- Runs up the middle of a suspension spring, carries the bump buffer and limits how far the wheel can drop.
- Datum: top of the moving ear, z up. The ear has an M12 thread, 22 mm deep.
- Lower spring seat: z = 0 to 16, bore 17 mm, to be centred and clamped.
- Spring: 56 mm inside.
- Upper seat: bore 17 mm, its lower face at z = 169. Bracket above it: z = 185 to 201, hole 20 mm.
- Buffer ring: 45 mm outside, 15.5 mm bore, 20 mm thick. It must touch the upper seat after 15 mm of travel.
- Above the bracket come a 6 mm rubber washer and an M16 lock nut, 19 mm high.
- Pull with the wheel hanging: 3.1 kN.
- 192 a year.

The heights follow from the travel. The buffer's top must sit 15 mm below the upper seat, at z = 154, so its shoulder is at z = 134. Below that the post is 35 mm thick, which supports the buffer and clears the spring by 10 mm. Its lower shoulder, at z = 16, clamps the seat on the ear.

A 16.8 mm pilot centres the seat. Under it comes a relief of 9.4 mm, so the M12 stud can be screwed home. That is the weakest section: 3,100 N / 69 mm² = 45 MPa, easy for C45.

The 16 mm stem passes seat and bracket freely, grips the buffer's smaller bore, and takes the nut. It ends at z = 233, 7 mm above the nut. An 8 mm cross hole at z = 70 takes a tommy bar for tightening. The post is turned from bright bar and zinc plated.

The model, in CadQuery:

```python
"""Spring post. z = 0 is the top of the slide plate's ear."""

import cadquery as cq

BUMP = 15  # to the buffers: the empty cart rests on the rebound washers, and sinks 8 under its full load
EAR_Y = (-83, -35)
SPRING_FITTED = 173
SEAT_T = 6
SEAT_H = 16
SEAT_BORE = 17
BRACKET_T = 16
BRACKET_Y = EAR_Y[1] + 2 * SEAT_T + SPRING_FITTED
POST_D = 35
POST_STEM = 16
POST_STUD = 12
POST_STUD_L = 18
BUFFER_T = 20
REBOUND_T = 6
POST_SHOULDER = BRACKET_Y - SEAT_H - BUMP - BUFFER_T - EAR_Y[1]
POST_NUT = BRACKET_Y + BRACKET_T + REBOUND_T - EAR_Y[1]
POST_TOP = POST_NUT + 26


def disc(d, z0, z1):
    """A round step between two heights."""
    return cq.Workplane("XY", origin=(0, 0, z0)).circle(d / 2).extrude(z1 - z0)


POST_PILOT, POST_RELIEF, TOMMY_HOLE = SEAT_BORE - 0.2, 4, (8, 70)

post = (
    disc(POST_STUD, -POST_STUD_L, 0).faces("<Z").edges().chamfer(1.2)
    .union(disc(POST_STUD - 2.6, 0, POST_RELIEF))
    .union(disc(POST_PILOT, POST_RELIEF, SEAT_H).faces("<Z").edges().chamfer(0.5))
    .union(disc(POST_D, SEAT_H, POST_SHOULDER))
    .union(disc(POST_STEM, POST_SHOULDER, POST_TOP).faces(">Z").edges().chamfer(1.2))
)
post = post.cut(  # for a tommy bar
    cq.Workplane("XZ", origin=(0, 0, TOMMY_HOLE[1])).circle(TOMMY_HOLE[0] / 2).extrude(POST_D, both=True)
)

result = post
```
